- Carries the valves and control box of a robot tool unit on a machine frame.
- Datum: lower right front corner; x to the left, y to the rear, z up; mm.
- Frame: flat vertical face behind the bracket, up to z = 140 and free above. It takes M5 screws from the front and will be drilled to suit.
- Manifold, in front, x = 46 to 149, z = 5 to 61: M4 screws from its front at x = 58 and 144, z = 23.5 and 42.5.
- Pressure valve, in front, x = 44 to 133, z = 103 to 140: M4 threads in its back at x = 59 and 119, z = 121.5. Its solenoid runs on to the right, from x = 44 to x = -9, z = 103.5 to 139.5, 19 mm in front of the bracket.
- Control box, 150 × 200, standing at z = 156: M4 screws from inside it at x = 23 and 133, y = 80 and 175.
- A 4 mm lead passes from the valve to the space under the box.
- Someone may lean on the rear edge with 100 N.
- 300 a year.

Valves in front and a box on top ask for an L, and one bend in laser-cut sheet makes it: 160 mm wide, 156 high and 199 deep. A window 116 mm wide runs through the bend and lets the valve's lead through to the rear. It leaves two strips of 22 mm to carry the shelf.

Those strips set the thickness. With 100 N on the rear edge, 195 mm out, 4 mm of S235 sees 19,500 / 117 = 166 MPa. At 3 mm it would be about 295 MPa, over the yield point of 235. The inside radius of the bend is 4 mm, one thickness.

Manifold and box screw into threads in the sheet, so nothing needs a nut. The pressure valve's two screws come from behind and are countersunk, because the back lies flat on the frame. The right-hand frame holes are at x = 10: one beside the manifold, and one at z = 92, below the valve's solenoid, which would bar the way to a screw behind it. The left-hand pair, at x = 150, starts at z = 70 to clear the manifold. The bracket is painted.

The model, in OpenSCAD:

```openscad
// Module bracket. x runs to the right here, so the brief's x = 10 is x = -10.

$fn = 96;
eps = 0.01;

CLEAR_4 = 4.5;
CLEAR_5 = 5.5;
CSINK_4 = 8.96;  // ISO 10642
BRACKET_W = 160;
BRACKET_H = 156;
SHELF_L = 199;
BRACKET_T = 4;
BRACKET_BEND = 4;
WINDOW_W = 116;
WINDOW_FROM = 142;
WINDOW_TO = 70;
WINDOW_R = 4;
BRACKET_BOLTS = [[-10, 32], [-10, 92], [10 - BRACKET_W, 70], [10 - BRACKET_W, 130]];  // the left pair stands above the manifold
MANIFOLD_AT = [-46, 0, 33];
MANIFOLD_L = 103;
MANIFOLD_SCREWS = [for (x = [-12, 5 - MANIFOLD_L], z = [9.5, -9.5]) [x, z]];
PROP_AT = [-44, 0, 121.5];
PROP_SCREWS = [[-15, 0], [-75, 0]];
BOX_AT = [-78, 95, BRACKET_H];
BOX_SCREWS = [for (x = [-55, 55], y = [-15, 80]) [x, y]];

// Points of a quarter arc about the centre of the bend.
function bend(r, from, to) = [
    for (i = [0 : $fn / 4])
        let (a = from + (to - from) * i / ($fn / 4))
            [BRACKET_T + BRACKET_BEND + r * cos(a),
             BRACKET_H - BRACKET_T - BRACKET_BEND + r * sin(a)]
];

module profile() {
    polygon(concat(
        [[0, 0], [BRACKET_T, 0]],
        bend(BRACKET_BEND, 180, 90),
        [[SHELF_L, BRACKET_H - BRACKET_T], [SHELF_L, BRACKET_H]],
        bend(BRACKET_BEND + BRACKET_T, 90, 180)
    ));
}

// Places children on the front of the module: their x runs right and their y up.
module front(x, y, z) {
    translate([x, y, z]) rotate([90, 0, 0]) children();
}

// A rectangle with rounded corners, centred in x, with its low side at y = 0.
module rounded(w, h, r) {
    translate([-w / 2 + r, r])
        offset(r = r) square([w - 2 * r, h - 2 * r]);
}

module window(h) {
    depth = BRACKET_T + BRACKET_BEND;
    translate([0, 0, -depth])
        linear_extrude(depth + eps) rounded(WINDOW_W, h, WINDOW_R);
}

module hole(r) {
    translate([0, 0, -BRACKET_T - eps]) cylinder(h = BRACKET_T + 2 * eps, r = r);
}

module countersunk_hole(r, sink_r) {
    hole(r);
    translate([0, 0, -sink_r]) cylinder(h = sink_r + eps, r1 = 0, r2 = sink_r + eps);
}

difference() {
    translate([-BRACKET_W, 0, 0])
        rotate([90, 0, 90]) linear_extrude(BRACKET_W) profile();

    // one window runs through the bend
    front(-BRACKET_W / 2, 0, WINDOW_FROM) window(40);
    translate([-BRACKET_W / 2, -WINDOW_TO, BRACKET_H]) window(2 * WINDOW_TO);

    for (s = MANIFOLD_SCREWS)
        front(MANIFOLD_AT[0] + s[0], 0, MANIFOLD_AT[2] + s[1]) hole(4 / 2);

    // sunk from behind, so that the bracket lies flat on its host
    for (s = PROP_SCREWS)
        translate([PROP_AT[0] + s[0], BRACKET_T, PROP_AT[2] + s[1]])
            rotate([-90, 0, 0]) countersunk_hole(CLEAR_4 / 2, CSINK_4 / 2);

    for (b = BRACKET_BOLTS)
        front(b[0], 0, b[1]) hole(CLEAR_5 / 2);

    for (s = BOX_SCREWS)
        translate([BOX_AT[0] + s[0], BOX_AT[1] + s[1], BRACKET_H]) hole(4 / 2);
}
```
